Two links of a robot arm meet at a metal clamp that sits in a groove. Please design the cover that closes this groove.

From the groove's left shoulder: the groove is 15 mm wide, between barrels of 115 or 116 mm diameter. Their edges have chamfers of up to 0.4 mm. The clamp fills the middle 14 mm; it is 113 mm across at its centre and 112.3 mm at its edges. Nothing turns here.

The cover keeps out dust and splashes (IP54) from 0 to 50 °C, with some oil about. People touch it, so it must not leave a hard edge. A fitter must be able to take it off and put it back by hand, over the barrel, to reach the clamp's screws. Each arm has two such places, which makes 10,000 covers a year.

A closed ring of moulded NBR needs no fastener and stands oil. Its bore is 112.2 mm, so it is stretched 0.7% on the clamp and stays put, and only 3.4% while it passes over the 116 mm barrel.

Sealing happens at the sides. The ring is 15.4 mm wide in a 15 mm groove, so each edge is pressed 0.2 mm against its shoulder. A full-height edge would be stiff and might bulge, so each side slopes back to a lip 0.5 mm thick at the bore. That lip touches the flat of the shoulder, though only just inside the chamfer on the smaller barrel: stretched on the clamp, the lip is up to 114 mm across, and the flat there ends at 114.2 mm.

The outside is 116.6 mm, at least 0.3 mm proud of the barrels, so a hand or sleeve meets rubber before a metal edge. Its corners are rounded by 0.5 mm. The section is the same all round and symmetrical, so the ring fits either way.

The part in CadQuery (millimetres):

```python
"""Clamp band."""

import cadquery as cq

BAND_T, BAND_PROUD, BAND_GRIP, SLIDE_T = 1.8, 0.3, 0.4, 0.5
BAND_LIP, BAND_LIP_W, BAND_SQUEEZE = 1, 0.5, 0.2  # each edge of a band is a lip that presses on the shoulder beside it

d = 116  # barrel
r = d / 2
lip_r = r + BAND_PROUD - BAND_T - SLIDE_T
CLAMP_BAND = 15


def band_profile(width):
    inner, outer = lip_r + SLIDE_T - BAND_GRIP, r + BAND_PROUD
    low, high = -BAND_SQUEEZE, width + BAND_SQUEEZE
    points = [(inner, low), (inner + BAND_LIP_W, low), (outer, low + BAND_LIP), (outer, high - BAND_LIP), (inner + BAND_LIP_W, high), (inner, high)]
    return cq.Sketch().polygon(points + points[:1]).vertices(">X").fillet(0.5)


width = CLAMP_BAND

band = cq.Workplane("XZ").placeSketch(band_profile(width)).revolve(360, (0, 0, 0), (0, 1, 0))

result = band
```
